Please design the tube between elbow and wrist of a robot arm. One end is permanent and the other must come apart in the field.

Elbow end: a spigot Ø117 × 45 mm with a Ø124 shoulder, held for good, and crossed by two Ø5 pins 22.5 mm from the shoulder, at 135° and 225°. Peak bending here is 800 N·m.

Wrist end: a sliding spigot Ø117.14 × 45 mm, also with a Ø124 shoulder. It has eight M4 threads spaced evenly round it from 0°, 10 mm from the shoulder, and a Ø4 key pin that stands out radially 3.5 mm from the shoulder, at 348.75°, which is 11.25° from one of the threads. All angles run anticlockwise as seen from the wrist. Peak bending is 200 N·m.

The shoulders are 534 mm apart. An air hose and a wide fabric strap lie on the outside, so nothing may stick out there. Leads pass inside and need Ø40. Indoors, painted, 300 a year.

Two kinds of joint share one bore size here, so both sockets are turned to Ø117.2, 47 mm deep. That leaves 0.1 mm a side for glue at the elbow and 0.03 mm a side for sliding at the wrist.

The tube is 6061-T6, Ø124 with a 4 mm wall, and 3.4 mm remains at the sockets. The elbow's 800 N·m gives 0.8 × 10⁶ / 37,800 = 21 MPa there. Two Ø5 reamed holes take its cross pins.

At the wrist, eight Ø4.5 holes are countersunk to Ø9.4, so M4 heads lie below the surface and can't catch the hose or strap. The countersink is 2.45 mm deep and leaves almost 1 mm of straight hole. In bending the most loaded screw carries about 4 × 200,000 / (8 × 124) = 810 N along the tube.

A 4.06 mm wide notch, open at the end, receives the key pin, so the wrist goes back at the same angle.

CAD program (CadQuery, mm):

```python
"""Forearm tube. z runs from the elbow's shoulder, at 0, to the wrist's, at 534."""

import math
import cadquery as cq

FOREARM = 716
CLEARANCE = {3: 3.4, 4: 4.5, 5: 5.5, 6: 6.6, 8: 9, 10: 11, 12: 13.5}
SLIP = 0.03
LEAD = 0.5
BRANCH_X = 65
DOWEL = (4, 10)
FORE_R = 62
TUBE_WALL = 4
TUBE_RIM = 4
LAP = 45
FORE_SOCKET = 58.6
SOCKET_DEPTH = LAP + 2
WRIST_SCREWS = (4, 12, 8)
WRIST_SCREW_Z = 10
WRIST_SINK = 9.4
WRIST_PIN = (11.25, 3.5)
TUBE_PIN = (5, 12)
FORE_PINS = (135, 225)
ELBOW_R = 113
FORE_TUBE = FOREARM - ELBOW_R - BRANCH_X - TUBE_RIM


def polar(r, angle):
    return r * math.cos(math.radians(angle)), r * math.sin(math.radians(angle))


def radial(r, angle, z):
    return cq.Workplane(cq.Plane(origin=(*polar(r, angle), z), xDir=(0, 0, 1), normal=(*polar(1, angle), 0)))


def key_notch():
    """Angle, width and inner centre of the notch for the wrist spigot's key pin."""
    return -WRIST_PIN[0], DOWEL[0] + 2 * SLIP, FORE_TUBE - WRIST_PIN[1] - 0.5


def forearm_section():
    """Both ends are faced and bored for their spigots."""
    bore, far = FORE_R - TUBE_WALL, FORE_TUBE - SOCKET_DEPTH
    return [
        (FORE_SOCKET, LEAD),
        (FORE_SOCKET + LEAD, 0),
        (FORE_R, 0),
        (FORE_R, FORE_TUBE),
        (FORE_SOCKET + LEAD, FORE_TUBE),
        (FORE_SOCKET, FORE_TUBE - LEAD),
        (FORE_SOCKET, far),
        (bore, far - 2),
        (bore, SOCKET_DEPTH + 2),
        (FORE_SOCKET, SOCKET_DEPTH),
    ]


angle, width, z = key_notch()
tube = cq.Workplane("XZ").polyline(forearm_section()).close().revolve(360, (0, 0, 0), (0, 1, 0))

for pin_angle in FORE_PINS:
    tube = tube.copyWorkplane(radial(FORE_R, pin_angle, LAP / 2)).hole(TUBE_PIN[0], TUBE_WALL + 0.5)

for k in range(WRIST_SCREWS[2]):
    face = radial(FORE_R, 360 * k / WRIST_SCREWS[2], FORE_TUBE - WRIST_SCREW_Z)
    tube = tube.copyWorkplane(face).cskHole(CLEARANCE[WRIST_SCREWS[0]], WRIST_SINK, 90, TUBE_WALL + 0.5)

tube = (
    tube.copyWorkplane(radial(FORE_R, angle, FORE_TUBE))
    .slot2D(2 * (FORE_TUBE - z) + width, width)
    .cutBlind(-TUBE_WALL - 1)
)

result = tube
```
